- Inside a camera pod, this piece lines up the front and rear covers with each other and gives the front one a seat.
- Datum: camera axis; z = 0 is the flat bracket on which the piece lies.
- Camera body: 20 mm in x by 22 mm in y, rising through the piece.
- Posts stand on it at (14.5, 6.5) and (−14.5, −6.5). Their M2.5 studs are 8 mm long and must enter the bracket by at least 3 mm.
- Rear cover: a lip surrounds the piece up to z = 4. Its inside is a rounded oblong 41.2 × 47.2 mm, a superellipse of exponent 2.7.
- Front cover: an inward ledge with an opening of 38.8 × 44.8 mm, same shape, which must land above the lip.
- Yearly need: 1,000.

Everything here is an outline, so a flat plate cut by laser from 5052 sheet is enough; there is nothing to bend or mill.

The thickness is bounded on both sides. The top must stand above the 4 mm lip, or the front cover would land on the lip instead. The 8 mm studs must keep 3 mm for the bracket, so 5 mm is the most. Plate of 4.76 mm fits between, and leaves 3.24 mm of stud.

The outside follows the covers' shape at 40.6 × 46.6 mm. That gives 0.3 mm of play inside the rear lip and puts 0.9 mm of metal under the front cover's ledge all round. The window for the camera is 21.4 × 23.4 mm, 0.7 mm clear on each side, so the camera is located by its own screws and not by this plate. The stud holes are 2.9 mm.

CAD program (CadQuery, mm):

```python
"""Camera frame."""

from math import copysign, cos, radians, sin
import cadquery as cq

CLEARANCE = {2: 2.4, 2.5: 2.9, 3: 3.4, 4: 4.5, 5: 5.5, 6: 6.6, 8: 9, 10: 11}
POD_HALF_HEIGHT, POD_HALF_WIDTH, POD_FULLNESS, POD_WALL = 23, 26, 2.7, 2.4
POD_POSTS = ((14.5, 6.5), (-14.5, -6.5))
FRAME_THICK = 4.76
FRAME_PLAY = 0.3
CAMERA_BODY = (20, 22, 14)


def pod_point(angle, inset):
    x, y = (copysign(abs(v) ** (2 / POD_FULLNESS), v) for v in (cos(radians(angle)), sin(radians(angle))))
    return (POD_HALF_HEIGHT - inset) * x, (POD_HALF_WIDTH - inset) * y


window = (
    cq.Workplane("XY")
    .rect(CAMERA_BODY[0] + 1.4, CAMERA_BODY[1] + 1.4)
    .extrude(FRAME_THICK)
    .edges("|Z")
    .fillet(1.2)
)

frame = (
    cq.Workplane("XY")
    .spline(
        [pod_point(angle, POD_WALL + FRAME_PLAY) for angle in range(0, 360, 30)],
        periodic=True,
        makeWire=True,
    )
    .extrude(FRAME_THICK)
    .cut(window)
    .faces(">Z")
    .workplane(origin=(0, 0, 0))
    .pushPoints(POD_POSTS)
    .hole(CLEARANCE[2.5])
)

result = frame
```
